A water pipe feeds the cannon of a firefighting robot. This flange joins the pipe to the cannon's cast pedestal.

- Pipe: stainless steel, 76.1 mm outside, 3 mm wall, square to the joint. Its end stays 3 mm back from the flange's face.
- Pedestal face: 104 mm square, 84 mm bore, four M8 threads at ±39 mm from the pipe's axis both ways.
- A flat rubber gasket with an 84 mm bore lies between.
- Proof pressure 12 bar; working pressure 8 bar.
- The robot's roof is 63 mm below the axis.
- Always wet, sometimes with dirty water.
- The screws go in from the pipe's side with a hex key.
- 100 needed a year.

At 12 bar the gasket's bore gives 1.2 × π/4 × 84² = 6.65 kN, or 1.66 kN a screw. Each screw is 55 mm from the axis, 17 mm outside the pipe's wall, so a corner bends under about 28 N m. Across the 71 mm wide section next to the pipe, 8 mm plate sees 37 MPa, which is low for 304.

The same stainless as the pipe lets the two be welded and needs no paint inside. The piece is flat, so it is laser cut: 104 mm square to match the pedestal, with 12 mm corners.

The bore is 76.4 mm, 0.3 mm over the pipe. With the pipe's end 3 mm back, the step inside takes a weld that stays below the gasket's face. The 9 mm holes leave about 10 mm between screw head and pipe for the outer weld and the key.

The model, in CadQuery:

```python
"""Feed flange."""

import cadquery as cq

CLEAR = {3: 3.4, 4: 4.5, 5: 5.5, 6: 6.6, 8: 9, 10: 11}  # ISO 273 medium
PIPE_D = 76.1
FEED_FLANGE = 104
FEED_FLANGE_T = 8
FEED_HOLES = 78


def feed_flange(bore):
    return (
        cq.Workplane("XY")
        .rect(FEED_FLANGE, FEED_FLANGE)
        .extrude(FEED_FLANGE_T)
        .edges("|Z")
        .fillet(12)
        .faces(">Z")
        .workplane(origin=(0, 0, FEED_FLANGE_T))
        .hole(bore)
        .rarray(FEED_HOLES, FEED_HOLES, 2, 2)
        .hole(CLEAR[8])
    )


result = feed_flange(PIPE_D + 0.3)
```
